- One of two half shells round a drone's rotor pod, where two motors sit base to base at the end of an arm. It keeps spray and dirt off the mount and wiring.
- Datum: the pod's middle, on the rotor axis; x outward along the arm, height up. The halves meet on the plane through both.
- Motor mount: M3 bosses 31 mm from the seam plane, at x = -33, heights 35 and -27. Its sleeve round the arm's tube, 57 mm in diameter and tilted 3° to the pod, runs back to x = -66.
- Speed controller: its end, 46 mm high, enters the pod from the arm's side. It has an M3 boss 62 mm from the seam plane at x = -65.4, height 3.4, and is tilted 3° to the pod.
- Motor bells of 54.5 mm radius turn beyond heights of ±53; fans of 65.5 mm radius beyond ±97.
- The cover must come off without touching motors or blades.
- Rotor wash, vibration, sun and chemicals.
- 120,000 a year.

A half shell that comes off sideways leaves the motors in place, so the seam follows the arm and the mould opens square to it.

The bulge has its greatest radius, 74 mm, near mid-height and narrows to about 59 mm at heights of ±62, where it is cut off. That leaves about 2 mm round the turning bells and stays well short of the fans.

A neck 68 mm high, tilted by 3°, reaches back to x = -72 and covers the end of the controller. One screw holds the wall directly on the controller's boss. The two mount bosses lie deep inside, so hollow towers run down to them with a 2 mm floor under each screw head. Short screws then do, and the heads are sunk.

The wall is 1.8 to 2.2 mm of PA6-GF30, stiff enough for the rotor wash. The inside corners are rounded, so the melt flows evenly where neck and bulge meet.

The model, in build123d:

```python
"""Left pod cover, laid down with its seam at z = 0. The origin is the pod's middle; x points outward along the arm, y down, z away from the seam."""

import math
from functools import cache
from build123d import *

UP, DOWN, SIDES = (0, 0, 1), (0, 0, -1), (1, -1)
DRAFT = 1.5
POD_LEAN = 3
MOUNT_HALF = 31
POD_ROWS = [(18, 13, 74), (45, 0, 69), (63, 0, 58.5)]  # height, centre outward, radius
POD_TOP, POD_NECK, POD_WALL = 62, 72, 2
POD_SCREWS, NECK_SCREW = [(-33, 35), (-33, -27)], -65.5
ESC_Y = 60.5


def cut(*solids):
    add(list(solids), mode=Mode.SUBTRACT)


def keep(solid):
    add(solid, mode=Mode.INTERSECT)


def rod(start, end, d, draft=0):
    """A round bar, d across at its start, that narrows by the draft."""
    run = Vector(end) - Vector(start)
    plane = Plane(start, z_dir=run)
    if draft:
        return Solid.make_cone(d / 2, d / 2 - run.length * math.tan(math.radians(draft)), run.length, plane)
    return Solid.make_cylinder(d / 2, run.length, plane)


def post(at, z0, z1, d, draft=DRAFT):
    return rod((*at, z0), (*at, z1), d, draft)


def oblong(x0, x1, y0, y1):
    return [(x0, y0), (x1, y0), (x1, y1), (x0, y1)]


def slab(outline, z0, z1, draft=0, r=0):
    """An outline (corners, or a sketch) at z0, extruded to z1 and narrowing by the draft."""
    face = Face(Wire.make_polygon(outline)) if isinstance(outline, list) else outline.face()
    face = face if face.normal_at().Z > 0 else Face(Wire.make_polygon(outline[::-1]))
    face = face.fillet_2d(r, face.vertices()) if r else face
    rise = Vector(0, 0, abs(z1 - z0))
    solid = Solid.extrude_taper(face, rise, draft) if draft else Solid.extrude(face, rise)
    return Pos(0, 0, z0) * (solid if z1 > z0 else solid.mirror(Plane.XY))


def beyond(point, normal):
    """All that lies past a plane."""
    return Plane(point, z_dir=normal) * Solid.make_box(4000, 4000, 2000, Plane((-2000, -2000, 0)))


def dented(body, rooms, r):
    """A body less rooms, rounded to r at their rims."""
    left = body - rooms
    return left.fillet(r, new_edges(body, *rooms, combined=left))


SIDEWAYS = Rot(-90, 0, 0)  # lays a half shell down with its seam at z = 0


def pod_spans(inset):
    """The rows of the bulge's upper half; inside, the crease between its two cones is rounded."""
    waist, crease, top = POD_ROWS
    below, above = ([c + (e - c) * POD_WALL / abs(end[0] - crease[0]) for c, e in zip(crease, end)] for end in (waist, top))
    middle = [(b + 2 * c + a) / 4 for b, c, a in zip(below, crease, above)]
    return [[waist, below], [below, middle, above], [above, top]] if inset else [[waist, crease], [crease, top]]


@cache
def pod_body(inset=0):
    """The pod's bulge and its neck round the controllers, laid on its side."""
    circle = lambda side, z, x, r: Wire.make_circle(r - 1.1 * inset, Plane((x, 0, side * z), (0, 1, 0), UP))
    bulge = Solid.make_loft([circle(side, *POD_ROWS[0]) for side in SIDES], ruled=True)
    bulge += [Solid.make_loft([circle(side, *row) for row in span], ruled=len(span) == 2) for side in SIDES for span in pod_spans(inset)]
    neck = slab(oblong(-POD_NECK - 20, -12, -34 + inset, 34 - inset), -1, ESC_Y + 3.5 - inset, 2)
    neck = neck.fillet(8 - inset, neck.edges().group_by(Axis.Z)[-1].filter_by(Axis.X))
    parts = SIDEWAYS * bulge, Rot(0, 0, -POD_LEAN) * neck
    half = parts[0] + parts[1] - beyond((0, 0, -0.5), DOWN)
    return half.fillet(POD_WALL / 2 + inset, [edge for edge in new_edges(*parts, combined=half) if edge.center().Z > 0])


def pod_limits():
    return slab(oblong(-POD_NECK, 120, -POD_TOP, POD_TOP), 0, 100, 3)


def pod_wells():
    neck = Rot(0, 0, -POD_LEAN) * post((NECK_SCREW, 0), ESC_Y + 1.5, 90, 3.4, -1)
    return [neck] + [post(at, MOUNT_HALF + 2, 90, 6.8, -1) + post(at, MOUNT_HALF, MOUNT_HALF + 2, 3.4, 0) for at in POD_SCREWS]


@cache
def make_right_pod_cover():
    with BuildPart() as cover:
        add(pod_body())
        cut(dented(pod_body(POD_WALL), [post(at, MOUNT_HALF, 90, 10.4, -1) for at in POD_SCREWS], POD_WALL / 2))
        keep(pod_limits())
        cut(*pod_wells())
    return cover.part


shape = make_right_pod_cover()
plane = Plane.XZ

with BuildPart() as piece:
    add(shape)
    mirror(about=plane, mode=Mode.REPLACE)

result = piece.part
```
